This part is the upper and outer skin of the right half of an inverted V-tail. Sixty are needed a year.

Seen from behind, with z = 0 on the wing's chord plane, the tail's mean line rises upright at 785 from the aircraft's middle, turns inward at z = 100, climbs at 37.5° to z = 568 at 175 from the middle, and runs level to the middle. The chord is 560, with a symmetrical section 9% thick. The upright root blends forward into the end of a boom 70 wide and 134 high, 44.5 ahead of the leading edge.

Inside are spars 205 and 420 behind the leading edge, and ribs 74 apart along the slope; between the spars, one near the middle is left out for a servo. A lower skin meets this one along its outline. A control surface 660 long, hinged 448 behind the leading edge, is centred on the slope and turns ±25°.

This half of the tail carries 265 N. It lives outdoors, at 0 to 45 °C.

The root changes from a boom's rounded end to an aerofoil, so flat sheet cannot wrap it. I vacuum-form the whole skin from ASA, 0.8 mm thick, and trim it on the router. At 60 a year one forming tool is reasonable. Making it in one piece, from the root to the aircraft's middle, avoids a joint at either bend.

The parting line decides whether it leaves the tool. I place it on the outline as seen square to the sloping panel. Upright root, slope and flat top then all face the way the skin is pulled, with no undercut.

The load is about 265 N / 0.53 m² = 500 Pa. Over 74 mm between ribs that bends the sheet to about 2 MPa, and to about 9 where the rib is left out, so thin sheet will do. The bends follow a 70 mm radius on the mean line.

The notch for the control surface is 665 long, 2.5 clear at each end. It starts 7 ahead of the hinge line, so the skin shrouds part of the surface's nose, and its corners have a 3.2 radius for the cutter.

CAD program (build123d, mm):

```python
"""Right tail top. The origin is the middle of the control surface's hinge line: x points forward, y up the slope toward the aircraft's middle, z square out of the slope, up and outboard."""

import math
from collections import namedtuple
from functools import cache
from build123d import *

PARTING = 0.08  # half the epoxy line between two half shells
SEAM = 1.2  # gap round hatches and covers
PLY = 3
PLY_THICK = 6
TRIM_R = 3.2  # inside corners of trimmed shells
CLEAR = {3: 3.4, 4: 4.5, 5: 5.5, 6: 6.6, 8: 9}  # ISO 273 medium
TIP_CHORD = 480
JOINT_GAP = 0.5
SKIN = 0.8
WING_FOIL = (0.125, 0.03)  # the wing's thickness and camber; the tail has its own section, TAIL_FOIL
FOIL_SHARES = (0.0006, 0.006, 0.02, 0.045, 0.08, 0.13, 0.19, 0.26, 0.34, 0.43, 0.53, 0.64, 0.76, 1)
WING_SHARES = (0.0015, 0.012, 0.028, *FOIL_SHARES[3:])
NOSE_R, NOSE_FULLNESS = 10.85, {1: 0.025, -1: 0.06}  # the wing's nose is a little fuller above (1) and below (-1), for the tightest bend of the rolls
RUDDER_SPAN = 660
RUDDER_SHARE = 0.8
END_GAP = 2.5
SHROUD = 7
HORN_SLOT = 20
HORN_Y = 3.3
HINGE_IN = 110
HINGE_REACH = 25
CLEVIS = (40, 16)
HINGE_BLOCK, HINGE_KEY_HOLE = (12, 16, 18), 7  # ahead of the spar; an M3 from below holds the arm in it
HINGE_SCREW_X = HINGE_REACH + PLY_THICK + HINGE_BLOCK[0] / 2 + 0.05
LINK = 85
COVER = (84, 72)
COVER_AT = (10, -16)
Servo = namedtuple("Servo", "name case mid ears holes back long")
SMALL = Servo("Servo", (40.4, 20, 36.7), -10.1, 54.5, (49.5, 10), 32, 76)  # standard 40 x 20
SERVO_ARM_Z = 16.6
BOOM_Y = 785
BOOM_END = -2010
BOOM_HALF = 35
BOOM_TOP = (-28, -7)
BOOM_BOTTOM = (-176, -141)
SOCKET_SCREW_X = -2090
KEY_HOLE = 12
TAIL_X, TAIL_CHORD, TAIL_FOIL = -2055, 560, (0.09, 0)
FIN_TOP, KNEE_Z, TAIL_SLOPE, FLAT_Y, BEND_R = 56, 100, 37.5, 175, 70
FIN_KEEL_X, FIN_HEEL_Z, FIN_HEEL_FULL, FIN_HEEL_ROUND = -2330, -30, 0.85, 2  # the fin's bottom leaves the boom's line, and turns up into the trailing edge
TAIL_JOINER = (-2285, 12)
TAIL_LOCK_Y = 90


def sin(a):
    return math.sin(math.radians(a))


def cos(a):
    return math.cos(math.radians(a))


def tan(a):
    return math.tan(math.radians(a))


def angle_of(x, y):
    return math.degrees(math.atan2(y, x))


def point(frame, x=0, y=0, z=0):
    return (frame * Pos(x, y, z)).position


def way(frame, x=0, y=0, z=0):
    return point(frame, x, y, z) - point(frame)


def rod(d, start, end):
    along = Vector(end) - Vector(start)
    return Solid.make_cylinder(d / 2, along.length, Plane(Vector(start), z_dir=along))


def grid(size, centre=(0, 0)):
    return [(centre[0] + a * size[0] / 2, centre[1] + b * size[1] / 2) for a in (-1, 1) for b in (-1, 1)]


def drill(d, start, end):
    add(rod(d, start, end), mode=Mode.SUBTRACT)


def foil_point(s, foil, side):
    """A point of a four-digit section of chord 1, on its upper (1) or lower (-1) face."""
    thick, camber = foil
    mean = camber * (s * (0.8 - s) / 0.16 if s < 0.4 else (0.2 + 0.8 * s - s * s) / 0.36)
    half = 5 * thick * (0.2969 * math.sqrt(s) - 0.126 * s - 0.3516 * s**2 + 0.2843 * s**3 - 0.1036 * s**4)
    if foil == WING_FOIL:
        half += NOSE_FULLNESS[side] * math.sqrt(s) * (1 - s) ** 30
    return Vector(-s, mean + side * half)


@cache
def foil_corners(nose, chord, foil, inset=0.0):
    """Where the section's tangents cross, from the upper trailing edge round the nose to the lower one."""
    shares = WING_SHARES if foil == WING_FOIL else FOIL_SHARES
    upper = [foil_point(s, foil, 1) for s in shares[::-1]]
    lower = [foil_point(s, foil, -1) for s in shares if not (foil[1] and 0.3 < s < 1)]
    unit = [*upper[:-1], Vector(0, upper[-1].Y), Vector(0, lower[0].Y), *lower[1:]]
    inner, lines = [Vector(nose - SKIN, 0) + p * (chord - 2 * SKIN) for p in unit], []
    for p, q in zip(inner, inner[1:]):
        out = Vector(p.Y - q.Y, q.X - p.X).normalized()
        lines.append((out.X, out.Y, out.dot(p) + SKIN - inset))
    blunt = (1, 0, nose - chord + 0.75 * SKIN)
    lines = [blunt, *lines, blunt] if inset < SKIN else [lines[-1], *lines, lines[0]]
    return [Vector(c * e - b * f, a * f - c * d) / (a * e - b * d) for (a, b, c), (d, e, f) in zip(lines, lines[1:])]


def foil_z(x, section, side, inset=0.0):
    """Height of the upper (1) or lower (-1) face at x, or of the middle between them (0)."""
    heights = [v.Y for v in (foil_face(*section, inset) & Edge.make_line((x, -99), (x, 99))).vertices()]
    return (max(heights) * (1 + side) + min(heights) * (1 - side)) / 2


def foil_radii(foil, inset):
    """The arcs that blend those tangents."""
    chord, least = (TIP_CHORD - 10, NOSE_R) if foil == WING_FOIL else (TAIL_CHORD, 0)
    p = foil_corners(0, chord, foil)
    radii = [0.48 * (min((b - a).length, (c - b).length) - SKIN) / tan((b - a).get_angle(c - b) / 2) for a, b, c in zip(p, p[1:], p[2:])]
    return [max(radius, least) - inset for radius in radii]


def foil_face(nose, chord, foil, inset=0.0):
    p = foil_corners(nose, chord, foil, inset)
    edges, last = [], p[0]
    for a, b, c, radius in zip(p, p[1:], p[2:], foil_radii(foil, inset)):
        start, end = (b + (v - b).normalized() * radius * tan((b - a).get_angle(c - b) / 2) for v in (a, c))
        edges += [Edge.make_line(last, start), Edge.make_tangent_arc(start, b - a, end)]
        last = end
    return Face(Wire([*edges, Edge.make_line(last, p[-1]), *([Edge.make_line(p[-1], p[0])] if inset < SKIN else [])]))


TAIL = (TAIL_X, TAIL_CHORD, TAIL_FOIL)
TAIL_Z = KNEE_Z + (BOOM_Y - FLAT_Y) * tan(TAIL_SLOPE)
RUDDER_X = TAIL_X - RUDDER_SHARE * TAIL_CHORD
RUDDER = Location((RUDDER_X, -(BOOM_Y + FLAT_Y) / 2, (KNEE_Z + TAIL_Z) / 2), (TAIL_SLOPE, 0, 0))


def cover_frame(skin_z):
    """The outer face of a servo's frame, below the output; skin_z(x) is the inside of the skin."""
    aft, fore = (LINK + COVER_AT[0] + end * (COVER[0] / 2 + 10) for end in (-1, 1))
    face = Location((aft, 0, skin_z(aft) + 0.05), (0, -angle_of(fore - aft, skin_z(fore) - skin_z(aft)), 0))
    hinge = point(face.inverse())
    return face * Pos(hinge.X + math.sqrt(LINK**2 - (hinge.Z - point(ON_COVER).Z) ** 2), 0, 0)


ON_COVER = Plane((0, HORN_Y + PLY / 2 - SERVO_ARM_Z, SMALL.case[1] / 2 + 0.2), (-1, 0, 0), (0, 1, 0)).location
RUDDER_COVER = cover_frame(lambda x: foil_z(RUDDER_X + x, TAIL, -1, SKIN))


def trim(face):
    """Cuts an outline through the shell that is being built."""
    extrude(face, 500, both=True, mode=Mode.SUBTRACT, clean=False)


def cut_outs(surface, cover, span):
    """The notch for a control surface, the same with room for the horn, and the window for the servo, seen along z."""
    reach = span / 2 + END_GAP
    notch = [point(surface, x, y) for x, y in ((SHROUD, reach), (-220, reach), (-220, -reach), (SHROUD, -reach))]
    horn = [point(surface, x, HORN_Y + y) for x, y in ((SHROUD, -4), (HORN_SLOT, -4), (HORN_SLOT, 4), (SHROUD, 4))]
    a, b, d, c = (point(surface * cover, x, y) for x, y in grid([v + 2 * SEAM for v in COVER], COVER_AT))
    faces = [Face(Wire.make_polygon([(p.X, p.Y) for p in corners])) for corners in (notch, notch + horn, (d, c, b, a))]
    return [face.fillet_2d(radius, face.vertices()) for face, radius in zip(faces, (TRIM_R, TRIM_R, 5))]


def hinges(span):
    return span / 2 - HINGE_IN, HORN_Y - (PLY + CLEVIS[1]) / 2 - 0.05, HINGE_IN - span / 2


@cache
def tail_thickness():
    """Half the room inside the tail's section, at even steps round it from the nose."""
    return [0, *(foil_z(TAIL_X - SKIN - (TAIL_CHORD - 2 * SKIN) * (1 - cos(a / 4)) / 2, TAIL, 1, SKIN) - PARTING * (a < 680) for a in range(15, 720, 15)), 0]


def tail_half_width(share):
    table = tail_thickness()
    k, t = divmod(math.acos(1 - 2 * min(share, 1)) / math.pi * (len(table) - 1.000001), 1)
    fore, aft = table[int(k) : int(k) + 2]
    return fore + (aft - fore) * t if aft else fore * (1 - t) ** 2  # the trailing edge is a wedge


def ease(t):
    t = min(max(t, 0), 1)
    return t * t * (3 - 2 * t)


@cache
def fin_chord(s):
    """The ends of a section of the fin's root. They fan out from the boom's end (s = 0) to the tail's level chord (1)."""
    fore, aft, low, high = BOOM_END - JOINT_GAP, TAIL_X - TAIL_CHORD + SKIN, BOOM_BOTTOM[1] + SKIN, BOOM_TOP[1] - SKIN
    keel, corner, heel = Vector(FIN_KEEL_X, 0, low), Vector(aft, 0, low), Vector(aft, 0, FIN_HEEL_Z)
    turn = Edge.make_bezier(keel, *(p + (corner - p) * FIN_HEEL_FULL for p in (keel, heel)), heel)
    edge = Wire([Edge.make_line((fore, 0, low), keel), turn, Edge.make_line(heel, (aft, 0, FIN_TOP))])
    return Vector(fore + (TAIL_X - SKIN - fore) * sin(90 * s), 0, FIN_TOP + (high - FIN_TOP) * cos(90 * s)), edge @ s


def fin_point(s, a):
    """Inside the skin, a degrees round that section from the blend; outboard for 0 to 180."""
    (start, end), v, radius = fin_chord(s), (1 - cos(a)) / 2, BOOM_HALF - SKIN
    thickest, corner = tail_half_width(0.3), radius / (BOOM_TOP[1] - BOOM_BOTTOM[1] - 2 * SKIN)
    half = tail_half_width(max(0.3, v * (start.X - end.X) / (TAIL_CHORD - 2 * SKIN))) + (radius - thickest) * ease(1 - s / 0.9)
    nose, keel, heel = (math.sqrt(1 - max(1 - t, 0) ** 2) for t in (v / corner, (1 - v) / corner, (1 - v) * TAIL_CHORD / (FIN_HEEL_ROUND * half + 1e-9)))
    half *= (nose + (tail_half_width(min(v, 0.3)) / thickest - nose) * ease(s)) * (keel + (heel - keel) * ease(4 * s - 2))
    return start + (end - start) * v - Vector(0, math.copysign(half, sin(a)), 0)


def fin_normal(s, a):
    step = 0.05 + 3 * cos(a / 2) ** 2
    along = fin_point(min(s + 1e-3, 1), a) - fin_point(max(s - 1e-3, 0), a) if 0 < s < 1 else Vector(s - 1, 0, s)
    return (fin_point(s, a - step) - fin_point(s, a + step)).cross(along).normalized()


@cache
def fin_seam(s):
    """The two angles at which the skins part: on the outline, as seen square to the sloping panel."""
    ends = []
    for outer, inner in ((20, -70), (110, 200)):
        for _ in range(20):
            a = (outer + inner) / 2
            outer, inner = (a, inner) if fin_normal(s, a).dot(way(RUDDER, z=1)) > 0 else (outer, a)
        ends.append(round(a, 2))
    return ends


def fin_curve(s, side, out, gap):
    first, last = fin_seam(s)
    turns = [first + (last - 180 + 180 * side - first) * (cos(24) - cos(24 + 5 * k)) / (cos(24) - cos(174)) for k in range(31)]
    return Edge.make_spline([fin_point(s, a) + fin_normal(s, a - side * 0.4 * (a == turns[-1])) * out - Vector(0, side * gap, 0) for a in turns], parameters=list(range(31)))


def closed(a, b):
    return Wire([a, Edge.make_line(a @ 1, b @ 1), b, Edge.make_line(b @ 0, a @ 0)])


def fin_wall(s, side):
    return closed(*(fin_curve(s, side, out, PARTING) for out in (SKIN, 0)))


FIN_SECTIONS = [k / 30 for k in range(31)]


def tail_path(start, end):
    """The tail's mean line, right half: fin, knee, sloping panel, shoulder, flat."""
    with BuildLine(Plane.YZ) as path:
        FilletPolyline((-BOOM_Y, start), (-BOOM_Y, KNEE_Z), (-FLAT_Y, TAIL_Z), (end, TAIL_Z), radius=BEND_R)
    return Wire(path.line.edges())


def tail_body(sections, end=-JOINT_GAP):
    """Lofted through the root's sections, with the last one carried on along the mean line."""
    sections = [Pos(0, -BOOM_Y) * section for section in sections]
    panel = Solid.sweep(Face(sections[-1]), tail_path(FIN_TOP, end))
    faces = [face for part in (Solid.make_loft(sections), panel) for face in part.faces() if any(abs(v.Z - FIN_TOP) > 0.01 for v in face.vertices())]
    return RUDDER.inverse() * Solid(Shell(faces))


TAIL_SCREW = Location((TAIL_JOINER[0], -TAIL_LOCK_Y, TAIL_Z + foil_z(TAIL_JOINER[0] + CLEAR[4], TAIL, -1)), (180, 0, 0))
TAIL_SKIN_HOLES = [(d, RUDDER.inverse() * at) for d, at in ((CLEAR[4], TAIL_SCREW), (KEY_HOLE, Location((SOCKET_SCREW_X, -BOOM_Y, BOOM_BOTTOM[1]), (180, 0, 0))))]


@cache
def tail_skin(side):
    wall = tail_body([fin_wall(s, side) for s in FIN_SECTIONS])
    *notches, servo_window = cut_outs(Location(), RUDDER_COVER, RUDDER_SPAN)
    with BuildPart() as skin:
        add(wall, clean=False)
        trim(notches[side < 0])
        if side < 0:
            trim(servo_window)
            for d, at in TAIL_SKIN_HOLES:
                drill(d, point(at, z=5), point(at, z=-5))
            for y in hinges(RUDDER_SPAN):
                drill(HINGE_KEY_HOLE, (HINGE_SCREW_X, y, 0), (HINGE_SCREW_X, y, -50))
    return skin.part


result = tail_skin(1)
```
